Close the lower end of a motor's rotor so that its magnets can't slide out if a bond fails.

All heights are above the motor's mounting face. The rotor's steel ring is 27.6 mm outside and 25 mm inside, and ends at z = 5.6. Inside it the magnets begin at z = 7, with inner faces on a 22.56 mm circle. At assembly the rotor slides down over a stator 22 mm in diameter, so your part must pass it too. The fixed motor base, 27 mm across, has its top at z = 4, and the rotor must never touch it.

The part turns at up to 10,200 rpm, outdoors, beside strong magnets, and carries no torque. It is to be bonded in place. Plan for 60,000 a year.

Beside the magnets I want a metal that doesn't draw their field, and one that is light, since it spins. It is 6061-T6, turned from tube in one chucking and anodised.

The section is a small L. A flange 1.2 mm thick lies under the steel ring and matches its 27.6 mm outside. Its lower face, at z = 4.4, runs 0.4 mm above the fixed base. A spigot of 24.96 mm rises 1.2 mm into the ring's 25 mm bore, with 0.04 mm for adhesive, and ends 0.2 mm below the magnets. A 0.3 mm chamfer on its edge helps it in.

The bore is 23 mm, so it passes the stator with 0.5 mm all round. The spigot's wall is then nearly 1 mm and stands under most of each magnet's 1.2 mm thickness.

The model, in CadQuery:

```python
"""Retaining ring."""

import cadquery as cq

STATOR_D = 22
AIR_GAP = 0.3
MAGNET_T = 1.2
BOND = 0.04  # play for the adhesive, on the diameter
BELL_D = 27.6
BELL_Z = 5.6
BELL_BORE = STATOR_D + 2 * (AIR_GAP + MAGNET_T)
RING_Z, RING_TOP, RING_BORE = 4.4, 6.8, 23
LEAD_IN = 0.3


def turned(profile):
    """A body of revolution about z, from the corners (radius, z) of its half section."""
    return cq.Workplane("XZ").polyline(profile).close().revolve(360, (0, 0, 0), (0, 1, 0))


r, spigot, bore, c = BELL_D / 2, (BELL_BORE - BOND) / 2, RING_BORE / 2, LEAD_IN

result = turned([(bore, RING_Z), (r, RING_Z), (r, BELL_Z), (spigot, BELL_Z), (spigot, RING_TOP - c), (spigot - c, RING_TOP), (bore, RING_TOP)])
```
